A bridge of two tubes stands on a foot plate, 300 x 20 mm in section, bolted to a carriage. An arm bolted to the plate's front bends it over the carriage's edge. Two of these parts stiffen the plate.

Datum: midway between the tubes, on the plate's top; the arm lies toward -x.
- Tubes' inner walls at x = ±260 mm.
- Carriage edge at x = -83 mm; moment there 7.9 kN m for both parts together.
- A rack's seat crosses at x = 20 to 50, its underside 44 mm up.
- Pinions pass at x = 46 to 114, down to 53 mm; five leads at x = 126, 141, 154, 162 and 172, 59 mm up.
- A switch flag passes at x = 155 to 245, 102 mm up.
- Number a year: 24.

Height is what stiffens the foot, and the passing flag limits it: 95 mm leaves 7 mm of air. With two webs 20 mm thick, plate and webs together see about 61 MPa at the carriage's edge.

The rack's seat, the pinions and the leads need a way through, so I cut a notch from x = 10 to 190, open at the top. Its floor is at 44 mm, where the seat rests. It starts 93 mm behind the carriage's edge, so the full height stands where the moment is greatest. Even if all 7.9 kN m reached the notch, the 44 mm left there and the plate would see about 200 MPa, which S355 bears.

The notch has 8 mm corners. The web is laser-cut, 520 mm long, and welded from tube to tube.

CAD program (build123d, mm):

```python
"""Notched web: the rack's seat lies in the notch, and the pinions and the leads pass through it."""

from build123d import *

BEAM_TUBE = (120, 200, 8, 16)
SQUARE_TUBE = (120, 120, 8, 16)
GUIDE = {
    45: dict(rail=(45, 38), pitch=105, screw=12, head=(20, 17), block=(187, 120, 60), body=140, waist=86, gap=8, flange=22, holes=(80, 100), thread=12, pad=(70, 20), bar=25),
    35: dict(rail=(34, 29), pitch=80, screw=8, head=(14, 12), block=(112, 100, 48), body=84, waist=70, gap=7.5, flange=18, holes=(62, 82), thread=10, pad=(60, 16), bar=20),
}
SHOULDER = 5
PLATE_T, FLANGE_T = 40, 20
BEAM_Z = 650  # underside of the upper beam
UPPER_SEAT = BEAM_Z + BEAM_TUBE[1] + GUIDE[35]["pad"][1]
UPPER_TOP = UPPER_SEAT + GUIDE[35]["block"][2] - SHOULDER + PLATE_T
SEAT_H = 35
RACK_DROP = 100  # from the top of a carriage down to the rack's seat
SLIDE_STRIP = (56, 280, 2)  # bronze, under each row of a foot's bolts
FOOT_Z = UPPER_TOP + SLIDE_STRIP[2]
BRIDGE_GAUGE = 640
BRIDGE_Z = FOOT_Z + FLANGE_T
BRIDGE_INSIDE = BRIDGE_GAUGE - SQUARE_TUBE[0]
FOOT_WEB, WEB_NOTCH = (BRIDGE_INSIDE, 95, 20), (10, 190)  # length from tube to tube, height, thickness; the notch's ends
CROSS_SEAT = BRIDGE_Z + SQUARE_TUBE[1] + GUIDE[35]["pad"][1]
TABLE_Z = CROSS_SEAT + GUIDE[35]["block"][2] - SHOULDER  # underside of the bearers


def make_foot_web():
    """Stands on y = 0."""
    with BuildPart() as part:
        with BuildSketch():
            RectangleRounded(*FOOT_WEB[:2], 2, align=(Align.CENTER, Align.MIN))
        extrude(amount=FOOT_WEB[2])
    return part.part


TIE_TOP = TABLE_Z - RACK_DROP - SEAT_H

with BuildPart() as part:
    add(make_foot_web())
    with BuildSketch():
        with Locations((WEB_NOTCH[0], TIE_TOP - BRIDGE_Z)):
            RectangleRounded(WEB_NOTCH[1] - WEB_NOTCH[0], FOOT_WEB[1], 8, align=(Align.MIN, Align.MIN))
    extrude(amount=FOOT_WEB[2], mode=Mode.SUBTRACT)

result = part.part
```
